This closes the top of a small air distributor's case, worn behind the wrist on a rehabilitation glove. From the case's underside, the lower half ends in a rim at 11 mm, 61 × 30 mm outside with fully round ends and 1.8 mm thick; two tapping screws of 2.2 × 6.5 mm come up at x = ±16, y = -8.3 mm, their heads seated at 5 mm and their clearance bosses ending at 6.4 mm. The distributor, 53 × 7 mm, tops out at 12.8 mm and must not lift, its 6.5 mm tubes cross the rim with their axes at 7.6 mm, four ahead at ±7.75 and ±23.25 mm and two behind at ±4.2 mm, sleeves brush over the case, and 20,000 are made a year.

Sleeves should slide over it, so the sides lean in by 2 mm over their 4 mm of height and the top edge is rounded by 0.8 mm. The mould parts at the foot of that bevel, where the line disappears into the joint. ABS gives a stiff lid with a roof of 1.8 mm.

A lip 1.5 mm deep and 1.2 mm thick drops inside the rim with 0.15 mm of play and locates the cover, so the screws only clamp. It is notched where the tubes pass. The notches widen toward the lip's tip by 1° a side, from 7 mm at the root ahead and 6.3 mm behind, so the mould draws freely. If their sides leaned like those of the lower half's notches, which widen upward, each notch would be 0.08 mm wider at the lip's root than at its tip, an undercut of 0.04 mm a side that drags as the cover is ejected.

Two bosses reach down to meet the lower half at 6.4 mm. The screws reach 5.1 mm into their 1.76 mm holes; the last 1.8 mm is point, so they cut their own full thread over 3.3 mm, which saves inserts. The holes run on past the screws' tips, so they can't bottom out.

Inside, the ceiling is at 13.2 mm. Two low ribs at x = ±16 mm come down to 12.95 mm and stop the distributor from lifting by more than 0.15 mm, without squeezing it as the case closes.

The part in CadQuery (millimetres):

```python
"""Manifold cover. Bevelled all round; its lip locates it, and the screws cut their threads in its bosses."""

import math
import cadquery as cq

DRAFT = 1
PLAY = 0.15
ROOT_R = 0.4
TUBE_D = 6.5
BOX_L, BOX_W, BOX_H, BOX_WALL = 61, 30, 15, 1.8
COVER_H = 4
COVER_BEVEL = 2
COVER_EDGE = 0.8
LIP_H, LIP_T = 1.5, 1.2
PORT_Z = 7.6
OUTLET_X = (-23.25, -7.75, 7.75, 23.25)
THUMB_PORT_X, INLET_X = -4.2, 4.2
CHAMBER_W = 7
CHAMBER_H = 8
LID_T = 1.2
SCREW_X = 16
SCREW_Y = -8.3
SCREW_D = 2.2
BOSS_Z = 6.4
CRADLE_X = 16
RIB_T = 1
HOSE_PINCH = 0.4  # the lower half's two rear notches are so much narrower than a hose and grip it, while those in this lip stand clear


def lean(depth):
    """What a mould's draft takes off a face over that depth."""
    return depth * math.tan(math.radians(DRAFT))


SCREWS = [(side * SCREW_X, SCREW_Y) for side in (-1, 1)]
RIM_Z = BOX_H - COVER_H
LID_Z = PORT_Z + CHAMBER_H / 2


def tube_slot(width):
    """A notch for a tube, through the lip. It widens toward the lip's tip, so that the mould can draw."""
    root, high = width / 2 + 0.1, RIM_Z + 1 - PORT_Z  # the lower half's notches gain about 0.1 a side up to the rim
    return (
        cq.Workplane("XZ", origin=(0, CHAMBER_W / 2 + 1, PORT_Z))
        .polyline([(-root - lean(high - 1), 0), (root + lean(high - 1), 0), (root - lean(1), high), (lean(1) - root, high)])
        .close()
        .extrude(-BOX_W / 2)
    )


def tube_slots():
    outlets = [tube_slot(TUBE_D + 2 * PLAY).translate((x, 0, 0)) for x in OUTLET_X]
    rear = tube_slot(TUBE_D - HOSE_PINCH).rotate((0, 0, 0), (0, 0, 1), 180)
    return outlets + [rear.translate((x, 0, 0)) for x in (THUMB_PORT_X, INLET_X)]


ceiling, boss = BOX_H - BOX_WALL, SCREW_D + 0.1
screw_boss = (
    cq.Workplane("XZ")
    .polyline([
        (0.4 * SCREW_D, BOSS_Z),
        (boss - lean(ceiling - BOSS_Z), BOSS_Z),
        (boss, ceiling + 0.1),
        (0, ceiling + 0.1),
        (0, ceiling - 0.4),
        (0.4 * SCREW_D, ceiling - 0.4),
    ])
    .close()
    .revolve(360, (0, 0, 0), (0, 1, 0))
)
lip = 2 * (BOX_WALL + PLAY)

cover = cq.Workplane("XY", origin=(0, 0, RIM_Z)).slot2D(BOX_L - lip, BOX_W - lip).extrude(-LIP_H, taper=5)
for slot in tube_slots():
    cover = cover.cut(slot)

top = (
    cq.Workplane("XY", origin=(0, 0, RIM_Z))
    .slot2D(BOX_L, BOX_W)
    .extrude(COVER_H, taper=math.degrees(math.atan(COVER_BEVEL / COVER_H)))
    .faces(">Z")
    .edges()
    .fillet(COVER_EDGE)
)
cavity = (
    cq.Workplane("XY", origin=(0, 0, RIM_Z - LIP_H))
    .slot2D(BOX_L - lip - 2 * LIP_T, BOX_W - lip - 2 * LIP_T)
    .extrude(ceiling - RIM_Z + LIP_H, taper=3)
    .faces(">Z")
    .edges()
    .fillet(ROOT_R)
)
cover = cover.union(top).cut(cavity)

# ribs that keep the distributor down
ribs = (
    cq.Workplane("XY", origin=(0, 0, ceiling))
    .pushPoints([(-CRADLE_X, 0), (CRADLE_X, 0)])
    .rect(RIB_T, CHAMBER_W - 1)
    .extrude(LID_Z + LID_T + PLAY - ceiling, taper=DRAFT)
)
cover = cover.union(ribs)
for x, y in SCREWS:
    cover = cover.union(screw_boss.translate((x, y, 0)))

result = cover
```
